This part carries a track sprocket on a gearmotor's shaft, on a small robot.

- Datum: the end face of the motor shaft, outward positive.
- Shaft: 6 mm, 5.5 mm over a flat that covers its last 12 mm. The gearbox boss ends at -15, and a circlip 8 mm across reaches to -14.3.
- Sprocket: two 2 mm discs. The inner one spans 1.5 to 3.5 and has an 11 mm D hole, flat 4.6 mm from the axis. The outer spans 26.5 to 28.5 and has a 7 mm D hole, flat 2.9 mm from the axis. Spacers tie the discs together. Both flats face the same way as the shaft's.
- The sprocket must land within a few tenths of its place without measuring, and come off for repairs.
- Torque: 1.2 N m stalled, both directions. Track pull: 50 N.
- 4,000 a year.

Position comes from the bore: it is 14 mm deep with a flat floor, so the hub is pushed on until it meets the shaft's end. Its other end then stands 0.3 mm clear of the circlip.

Turned 6061-T6 suits a stepped round part at this volume. The bore is reamed to 6 mm, and the flats and cross hole are milled in one set-up so that they share a direction. A 15 mm collar gives the M4 set screw 4.5 mm of thread over the shaft's flat. Tightened to 1.2 N m it presses with about 1.5 kN; friction of 0.15 at both contacts holds about 1.2 N m, and the flat backs it up.

A 10.8 mm barrel keys the inner disc. A 6.8 mm spigot keys the outer one against a shoulder at 26.5 mm. The spigot stops 0.3 mm short of the disc's face, so a washer and screw in the M4 end thread clamp the disc, not the hub.

CAD program (OpenSCAD, mm):

```openscad
// Drive hub. Its end toward the motor lies on z = 0, which is -14 from the brief's datum; z points outward, flats and set screw face +x.

$fn = 96;
eps = 0.01;

WALL_Y = 80;  // outer face of the side plate that bears the motor; this, TRACK_Y and HUB_START count from the robot's middle
WALL_T = 3;
TRACK_Y = 113;
SHEET = 2;
SPROCKET_GAP = 23;
EDGE = 0.3;  // lead-in chamfers
BOSS_H = 6;
SHAFT_D = 6;
SHAFT_L = 15;
HUB_START = 84;
COLLAR_D = 15;
COLLAR_L = 11;
// D holes of the inner and the outer disc
BARREL_HOLE = 11;
BARREL_HOLE_FLAT = 4.6;
SPIGOT_HOLE = 7;
SPIGOT_HOLE_FLAT = 2.9;
DISC_PLAY = 0.2;
BARREL_D = BARREL_HOLE - DISC_PLAY;
BARREL_FLAT = BARREL_HOLE_FLAT - DISC_PLAY / 2;
SPIGOT_D = SPIGOT_HOLE - DISC_PLAY;
SPIGOT_FLAT = SPIGOT_HOLE_FLAT - DISC_PLAY / 2;
HUB_SHOULDER = TRACK_Y + SPROCKET_GAP / 2 - HUB_START;
HUB_L = HUB_SHOULDER + SHEET - 0.3;  // short of the outer disc's face, so that the screw clamps the disc on the shoulder
HUB_BORE_L = WALL_Y - WALL_T + BOSS_H + SHAFT_L - HUB_START;  // its flat floor stops on the shaft's end, with the sprocket in line with the wheels
HUB_TAP = 11;
HUB_DRILL = 13.5;

// A blind thread from z = 0 downward, with the tap drill's hole and point below it.
module tap_hole(d, pitch, tapped, drilled) {
    core = (d - pitch) / 2;
    rotate_extrude()
        polygon([
            [0, eps], [0, -drilled - core / tan(59)], [core, -drilled],
            [core, -tapped], [d / 2, -tapped], [d / 2, eps]
        ]);
}

module collar() {
    r = COLLAR_D / 2;
    rotate_extrude()
        polygon([
            [0, 0], [r - EDGE, 0], [r, EDGE],
            [r, COLLAR_L - EDGE], [r - EDGE, COLLAR_L], [0, COLLAR_L]
        ]);
}

// A round bar from z = 0 with a chamfered top and a flat at x = flat.
module d_bar(d, flat, length) {
    difference() {
        rotate_extrude()
            polygon([
                [0, 0], [d / 2, 0], [d / 2, length - EDGE],
                [d / 2 - EDGE, length], [0, length]
            ]);
        translate([flat, -d, -eps])
            cube([d, 2 * d, length + 2 * eps]);
    }
}

bore = SHAFT_D / 2;

difference() {
    union() {
        collar();
        d_bar(BARREL_D, BARREL_FLAT, HUB_SHOULDER);
        d_bar(SPIGOT_D, SPIGOT_FLAT, HUB_L);
    }
    // H7 bore for the 6 mm D shaft
    rotate_extrude()
        polygon([
            [0, -eps], [bore + EDGE + eps, -eps], [bore, EDGE],
            [bore, HUB_BORE_L], [0, HUB_BORE_L]
        ]);
    translate([0, 0, HUB_L])
        tap_hole(4, 0.7, HUB_TAP, HUB_DRILL);
    // M4
    translate([0, 0, COLLAR_L / 2])
        rotate([0, 90, 0])
            cylinder(d = 4, h = COLLAR_D);
}
```
